This is the cylinder body of a pneumatic O-ring gripper, 150 a year, for air up to 8 bar; measured from its rear face, a 45 mm piston (40 mm across up to 7 mm, seal groove from 8.3 mm) rests at 4.5 mm and strokes 10 mm, a partition (47 mm spigot from 29.5 mm, 54 mm flange 3.5 mm thick) sits on a step at 34.5 mm under a DIN 472 56 × 2 circlip, and a 56 mm piston runs from there to the front face at 67 mm. The rear face bolts to a plate by three M8 screws 120° apart and two opposite 6 mm dowels, square to one screw, on a 63 mm circle; the front face takes four 8 mm posts 90° apart, 3 mm deep at radius 34 mm, with M5 screws reaching 13 mm in. Air comes by two G1/8 side ports or through the plate, one feeding behind each piston, the room between is vented through less than 2.5 mm, and two 4 mm C-slot switches read piston magnets near 28 and 52 mm.

Two bores, a stepped seat and a closed rear end make this a turned part, from 6061-T6 bar. I hone the bores and hard anodise them for the sliding seals. Both cylinders open to the front, so the rear face stays free for the plate.

At 90 mm diameter there is room for ports, post seats and switch slots round the 56 mm bore. The thinnest wall under pressure is 2.05 mm, between circlip groove and switch groove; at 8 bar it sees 0.8 × 29.5 / 2.05 = 12 MPa.

I widen the circlip groove back to the step, so air from the 4 mm feed hole runs round the partition's flange. The other port feeds behind the rear piston through a 2.4 mm cross hole, and both continue to M5 ports in the rear face. The 2.4 mm vent opens into the 47 mm seat, where the rear piston's seal passes clear of its edge on the way in.

The model, in build123d:

```python
"""Housing."""

import math
from build123d import *

JAWS = 8
JAW_PITCH = 360 / JAWS
JAW_ANGLES = [k * JAW_PITCH for k in range(JAWS)]
ARM_ANGLES = [a + JAW_PITCH / 2 for a in JAW_ANGLES]
EDGE, LEAD_IN = 0.3, 0.5
SEAL_LEAD = (0.5, 0.9)  # 30 degree lead-in for O-rings, across and along
TAP_DRILL = {4: 3.3, 5: 4.2, 8: 6.8}
DRILL_POINT = 140
BASE, TOP = (Align.CENTER, Align.CENTER, Align.MIN), (Align.CENTER, Align.CENTER, Align.MAX)
FLIP = Rot(180, 0, 0)
BODY_D, HOUSING_L = 90, 67
FLOOR_Z, STEP_Z = 4.5, 34.5
REAR_BORE, FRONT_BORE = 45, 56  # honed
SEAT_BORE, SEAT_Z, SEAT_LEAD = 47, 27.2, 1.7  # the partition's seat; the vent opens here, where the rear piston's seal passes clear of the wall
CLIP_GROOVE_D = 59
CLIP_GROOVE_W = 2.15
MOUNT_CIRCLE, MOUNT_M, MOUNT_DEPTH, MOUNT_DRILLED = 63, 8, 14, 17
MOUNT_ANGLES, LOCATE_ANGLES = (-45, 75, 195), (45, 225)
LOCATE_D, LOCATE_DEPTH, LOCATE_PILOT, LOCATE_DRILLED = 6, 10, 5.8, 11  # 6 H7
PORT_ANGLE, PORT_Z, PORT_SIDE, PORT_SEAT, PORT_SPOT = -45, 36, 9.5, 42.5, 12
PORT_D = 9.73
PORT_CORE = 8.8
PORT_DEPTH = 7.5
PORT_DRILLED = 10
DUCT_D, DUCT_OUT, CROSS_D, CROSS_Z = 3, 32.5, 2.4, 7  # air ways
FEED_D, FEED_Z = 4, 36.7  # from port A into the bore, as wide as the hose inside
REAR_PORT_M, REAR_PORT_DEPTH, REAR_PORT_DRILLED = 5, 6.2, 7.5  # M5 ports for a feed without hoses
CROSS_PLUG_M, CROSS_PLUG_SPOT, CROSS_PLUG_DEPTH, CROSS_PLUG_DRILLED = 4, 6, 5.2, 6.4
VENT_D, VENT_Z = 2.4, 28.4  # under the 2.5 probe of IP3X
SLOT_ANGLE, SLOT_SIDE, SLOT_W, SLOT_END, SLOT_FLOOR = 104, 7.5, 8, 65.5, 35.3
GROOVE_D, GROOVE_NECK, GROOVE_OUT = 4.2, 3, 32.8  # 4 mm C-slot for cylinder switches
POST_ANGLES = ARM_ANGLES[1::2]
POST_R = 34
POST_D = 8
POST_SEAT = 3
TIE_M = 5
TIE_DEPTH, TIE_DRILLED = 14.5, 17
PARTITION_FLANGE = 3.5


def polar(r, angle):
    return r * math.cos(math.radians(angle)), r * math.sin(math.radians(angle))


def point_length(d):
    return d / 2 / math.tan(math.radians(DRILL_POINT / 2))


def broken(contour):
    """A turned contour (diameter, height, chamfer) with its chamfers worked in; a chamfer is one size or (across, along)."""
    out = []
    for k, (d, z, *size) in enumerate(contour):
        if not size:
            out.append((d, z))
            continue
        across, along = size[0] if isinstance(size[0], tuple) else size * 2
        for d2, z2, *_ in (contour[k - 1], contour[(k + 1) % len(contour)]):
            out.append((d, z + math.copysign(along, z2 - z)) if d2 == d else (d + math.copysign(2 * across, d2 - d), z))
    return out


def half_section(contour):
    with BuildSketch(Plane.XZ) as sketch:
        with BuildLine():
            Polyline(*[(d / 2, z) for d, z in broken(contour)], close=True)
        make_face()
    return sketch.sketch


def ring_section(inner, outer, start, length):
    return half_section([(inner, start), (outer, start), (outer, start + length), (inner, start + length)])


def drilled(*steps):
    """A blind hole that goes down from z = 0: steps of (diameter, depth), the last with the drill's point."""
    contour, top = [(0, 0)], 0
    for d, depth in steps:
        contour += [(d, -top), (d, -depth)]
        top = depth
    with BuildPart() as hole:
        revolve(half_section(contour + [(0, -top - point_length(d))]), Axis.Z)
    return hole.part


def lead_in(d):
    """The chamfer at the mouth of a hole that goes down from z = 0."""
    with BuildPart() as mouth:
        Cone(d / 2 - EDGE, d / 2 + EDGE, 2 * EDGE, align=TOP)
    return mouth.part


def side_plane(angle, out):
    """A plane beside the axis that looks outward at that angle; its x runs round the body and its y along it."""
    return Plane((*polar(out, angle), 0), x_dir=(*polar(1, angle + 90), 0), z_dir=(*polar(1, angle), 0))


def housing_contour():
    return [(0, 0), (BODY_D, 0, LEAD_IN), (BODY_D, HOUSING_L, EDGE), (FRONT_BORE, HOUSING_L, SEAL_LEAD), (FRONT_BORE, STEP_Z),
            (SEAT_BORE, STEP_Z, SEAL_LEAD), (SEAT_BORE, SEAT_Z), (REAR_BORE, SEAT_Z - SEAT_LEAD), (REAR_BORE, FLOOR_Z), (0, FLOOR_Z)]


with BuildPart() as housing:
    revolve(half_section(housing_contour()), Axis.Z)
    # The circlip's groove reaches back to the step: air from port A runs in it round the partition to the clip's gap, wherever that lies
    revolve(ring_section(FRONT_BORE - 1, CLIP_GROOVE_D, STEP_Z, PARTITION_FLANGE + CLIP_GROOVE_W), Axis.Z, mode=Mode.SUBTRACT)
    # Mounting face
    with Locations(*[Pos(*polar(MOUNT_CIRCLE / 2, a)) * FLIP for a in MOUNT_ANGLES]):
        add(drilled((MOUNT_M, MOUNT_DEPTH), (TAP_DRILL[MOUNT_M], MOUNT_DRILLED)), mode=Mode.SUBTRACT)
    with Locations(*[Pos(*polar(MOUNT_CIRCLE / 2, a)) * FLIP for a in LOCATE_ANGLES]):
        add(drilled((LOCATE_D, LOCATE_DEPTH), (LOCATE_PILOT, LOCATE_DRILLED)), mode=Mode.SUBTRACT)
        add(lead_in(LOCATE_D), mode=Mode.SUBTRACT)
    # Seats of the posts, with the threads of the tie screws
    with Locations(*[(*polar(POST_R, a), HOUSING_L) for a in POST_ANGLES]):
        add(drilled((POST_D, POST_SEAT), (TIE_M, TIE_DEPTH), (TAP_DRILL[TIE_M], TIE_DRILLED)), mode=Mode.SUBTRACT)
        add(lead_in(POST_D), mode=Mode.SUBTRACT)
    # Side ports, each joined by a duct to a port in the rear face
    with Locations(side_plane(PORT_ANGLE, PORT_SEAT)):
        with Locations((PORT_SIDE, PORT_Z), (-PORT_SIDE, PORT_Z)):
            Cylinder(PORT_SPOT / 2, BODY_D / 2 - PORT_SEAT, align=BASE, mode=Mode.SUBTRACT)
            add(drilled((PORT_D, PORT_DEPTH), (PORT_CORE, PORT_DRILLED)), mode=Mode.SUBTRACT)
        # Port A opens beside the partition's flange, port B behind the rear piston; the room between them is vented
        with Locations((PORT_SIDE, FEED_Z)):
            Cylinder(FEED_D / 2, PORT_SEAT - REAR_BORE / 2, align=TOP, mode=Mode.SUBTRACT)
        with Locations((-PORT_SIDE, CROSS_Z)):
            Cylinder(CROSS_D / 2, PORT_SEAT - REAR_BORE / 3, align=TOP, mode=Mode.SUBTRACT)
            Cylinder(CROSS_PLUG_SPOT / 2, BODY_D / 2 - PORT_SEAT, align=BASE, mode=Mode.SUBTRACT)
            add(drilled((CROSS_PLUG_M, CROSS_PLUG_DEPTH), (TAP_DRILL[CROSS_PLUG_M], CROSS_PLUG_DRILLED)), mode=Mode.SUBTRACT)
        with Locations((0, VENT_Z, BODY_D / 2 - PORT_SEAT)):
            Cylinder(VENT_D / 2, BODY_D / 2 - REAR_BORE / 3, align=TOP, mode=Mode.SUBTRACT)
    with Locations(*[Rot(0, 0, PORT_ANGLE) * Pos(DUCT_OUT, side) * FLIP for side in (PORT_SIDE, -PORT_SIDE)]):
        add(drilled((REAR_PORT_M, REAR_PORT_DEPTH), (TAP_DRILL[REAR_PORT_M], REAR_PORT_DRILLED)), mode=Mode.SUBTRACT)
        add(drilled((DUCT_D, PORT_Z - DUCT_D / 2)), mode=Mode.SUBTRACT)
    # Switch slots, each with a C-groove in its floor
    for width, floor in ((SLOT_W, SLOT_FLOOR), (GROOVE_NECK, GROOVE_OUT)):
        with BuildSketch(side_plane(SLOT_ANGLE, floor)):
            with Locations((SLOT_SIDE, 0), (-SLOT_SIDE, 0)):
                SlotCenterToCenter(2 * (SLOT_END - SLOT_W / 2), width, rotation=90)
        extrude(amount=BODY_D / 2 - floor, mode=Mode.SUBTRACT)
    with Locations(*[Rot(0, 0, SLOT_ANGLE) * Pos(GROOVE_OUT, side) for side in (SLOT_SIDE, -SLOT_SIDE)]):
        Cylinder(GROOVE_D / 2, HOUSING_L, align=BASE, mode=Mode.SUBTRACT)

result = housing.part
```
